To set a robot's shoulder joint to zero, a fitter pushes a gauge pin through an eye on the fixed side into a target on the swinging arm. Design the target.

- The gauge's tip is 6 mm in diameter and enters parallel to the joint's axis, 108 mm from it.
- The arm offers a milled seat 32 mm wide, with two M4 threads, 9 mm deep, on the same radial line at 118 and 129 mm.
- The eye's near face is 22 mm above that seat and must pass freely.
- A hub of 96 mm radius turns beside it; the seat ends at 142 mm.
- The target must allow a small shift when it is first set.
- No load but the fitter's hand. Workshop air, some spatter.
- Quantity: 3,000 a year.

The hole is all that matters here, so the piece is a small laser-cut block of S235 with its holes drilled afterwards. At 8 mm thick it guides the 6 mm tip for more than its own diameter and stays 14 mm clear of the eye. The gauge hole is reamed, because any play in it goes straight into the zero position.

The outline is 16 × 34 mm. It runs from 101 to 135 mm from the joint's axis, which clears the hub by 5 mm and stays on the seat. Both screws lie outward of the gauge hole.

Their holes are 4.5 mm for M4. That lets the block move by 0.25 mm each way while the arm is held at its true home position; then the screws are tightened with thread lock. With M4 × 16 screws, 8 mm of thread is in the arm. Zinc plating keeps the reamed hole from rusting. The coat is 5 to 8 µm thick and narrows the hole by 10 to 16 µm, so the hole is reamed to 6.02 mm before plating.

The model, in FreeCAD:

```python
"""Zero block. The origin is the gauge hole's centre on the arm's seat; +Y looks to the joint's axis, 108 mm away, and +Z to the eye."""

import FreeCAD as App
import Part
from FreeCAD import Vector

CLEAR = {4: 4.5}
ZERO_BLOCK_T = 8
ZERO_PIN_HOLE = ([(0, 0)], 6)  # points, diameter; reamed
ZERO_BLOCK_HOLES = ([(0, -10), (0, -21)], CLEAR[4])

piece = Part.makeBox(16, 34, ZERO_BLOCK_T, Vector(-8, -27, 0))
corners = [e for e in piece.Edges if e.BoundBox.ZLength > ZERO_BLOCK_T / 2]
piece = piece.makeFillet(2, corners)

for points, d in (ZERO_PIN_HOLE, ZERO_BLOCK_HOLES):
    for x, y in points:
        piece = piece.cut(Part.makeCylinder(d / 2, ZERO_BLOCK_T + 2, Vector(x, y, -1)))

result = piece
Part.show(result)
```
